- Users: bedridden patients whose lower leg lies in a metal trough for half an hour or more while a machine moves it.
- Trough, measured inside: flat floor 22 mm wide, curving up with a radius of 60 mm into upright walls 142 mm apart; 115 mm long. The walls stand 95 mm above the floor at the ankle end and fall to 72 mm at the knee end.
- A 2 mm strap lines the trough over 70 mm from the ankle end, and a 20 mm wide tongue of it runs on to the knee end. On it, along the middle of the floor, lies a steel plate 111 × 20 × 2 mm.
- Calf: up to 400 mm round, about 127 mm across.
- Load: up to 150 N, spread over the calf.
- Skin must not meet metal at any edge.
- It is wiped with disinfectant and must not soak it up.
- Two per machine, 400 a year.

Skin that lies still for half an hour needs an even bed, so the pad is one unbroken piece with no holes or seams. It covers the steel plate, and the soft foam sinks beside it onto the strap.

Closed-cell foam doesn't soak up disinfectant. At 6 mm thick it leaves 142 − 2 × (2 + 6) = 126 mm between its faces, and the soft foam yields the last millimetre for a calf 127 mm across.

The trough's cut edges are the other risk. The pad is 125 mm long, which puts 5 mm over each end, and its wings stand at least 5 mm above the walls and fall towards the knee with them. Their upper corners are rounded to 10 mm.

It is cut flat from sheet and heat formed to the trough's curve, so it doesn't pull away from the walls once it is bonded in.

The model, in CadQuery:

```python
"""Calf pad. Unbroken: it is bonded over the strap plate, into strap and shell. Beside the plate the foam sinks onto them, which isn't drawn"""

import cadquery as cq

STRAP_T = 2
CALF_L = 115
CALF_OFFSET = 20
CALF_T = 2
CALF_R = 60
CALF_FLAT = 22
CALF_WINGS = (35, 12)
PAD_T = 6
PAD_OVER = 5  # the pad stands over every edge of the shell
CALF_FROM = CALF_OFFSET - CALF_L / 2

inset = CALF_T + STRAP_T
thickness = PAD_T
over = PAD_OVER

high, low = [wing + over for wing in CALF_WINGS]
r, spring = CALF_R + CALF_T - inset, CALF_R + CALF_T
x0, x1 = CALF_FROM - over, CALF_FROM + CALF_L + over
flat, inner, top = CALF_FLAT / 2, r - thickness, spring + high

trough = (
    cq.Workplane("YZ", origin=(x0, 0, 0))
    .moveTo(-flat - r, top)
    .lineTo(-flat - r, spring)
    .tangentArcPoint((-flat, spring - r), relative=False)
    .lineTo(flat, spring - r)
    .tangentArcPoint((flat + r, spring), relative=False)
    .lineTo(flat + r, top)
    .lineTo(flat + inner, top)
    .lineTo(flat + inner, spring)
    .tangentArcPoint((flat, spring - inner), relative=False)
    .lineTo(-flat, spring - inner)
    .tangentArcPoint((-flat - inner, spring), relative=False)
    .lineTo(-flat - inner, top)
    .close()
    .extrude(x1 - x0)
)
outline = (
    cq.Workplane("XZ", origin=(0, CALF_L, 0))
    .polyline([(x0, -1), (x1, -1), (x1, spring + low), (x0, spring + high)])
    .close()
    .extrude(2 * CALF_L)
    .edges("|Y and (not <Z)")
    .fillet(10)
)

result = trough.intersect(outline)
```
